Close the blind end of a hydraulic cylinder and join it to its eye. Working pressure is 250 bar at most, which makes 49 kN of push. On the return stroke the barrel pulls on this part with 31 kN.

From the eye's axis: the steel eye has a flat at 19, 22 wide and running right across. The barrel is structural steel, 60 outside and 50 inside, and starts at 28 with a small outer bevel. The piston must come to rest against this part at 31. The barrel's bore is honed and must stay clean and round near the joint. No leak is allowed, and nothing may need service here for the cylinder's life.

Oil pushes the cap against an eye flat only 22 wide, so the cap bends over it like a beam. From 19 to the piston's stop at 31 there are 12 mm, and I use them all. The overhang of 14 then sees 25 × 14² / 2 over 12² / 6, about 100 MPa. The return pull bends the cap the other way, and harder: 31 kN round the middle of the barrel's wall, 55 across, is 182 N/mm, and it acts 16.5 outside the flat's edge. That makes 182 × 16.5 over 12² / 6, about 125 MPa, where S355 bar of this size yields at over 300.

Both joints are welded, since a thread would need a seal. Toward the barrel, a bevel 3.5 long forms a V with the barrel's own, for a weld through the wall. A spigot of 49.9, 3 long, backs the root: it centres the barrel and keeps weld metal out of the bore. The return pull of 31 kN over the wall's 864 mm² is only 36 MPa. Toward the eye, the rim has a second, smaller bevel for that weld.

The cap is turned from S355 bar. The spigot's end is a plain face, and the piston stops on it.

The model, in CadQuery:

```python
"""Base cap. z = 0 is its face on the eye's flat, 19 from the eye's axis; z points into the barrel."""

import cadquery as cq

BREAK = 1
BORE = 50
BARREL_D = 60
EYE_FLAT = 19
BARREL_FROM = 28
SEAM_ROOT = 1
SEAM_CAP = 3.5
PISTON_FROM = 31


def section(*runs):
    """The half section of a turned piece, from (radius, z) points."""
    return cq.Workplane("XZ").polyline([point for run in runs for point in run]).close()


def outside(d, start, end, lead=BREAK):
    return [(d / 2 - lead, start), (d / 2, start + lead), (d / 2, end - lead), (d / 2 - lead, end)]


def solid(outer):
    return section(outer, [(0, outer[-1][1]), (0, outer[0][1])])


CAP_SEAM, SEAM_R = BARREL_FROM - EYE_FLAT, BORE / 2 + SEAM_ROOT
CAP = [(BARREL_D / 2 - 3, 0), (BARREL_D / 2, 2), (BARREL_D / 2, CAP_SEAM - SEAM_CAP), (SEAM_R, CAP_SEAM), (BORE / 2 - 0.05, CAP_SEAM), *outside(BORE - 0.1, 0, PISTON_FROM - EYE_FLAT, 0.5)[2:]]

result = solid(CAP).revolve(360, (0, 0), (0, 1))
```
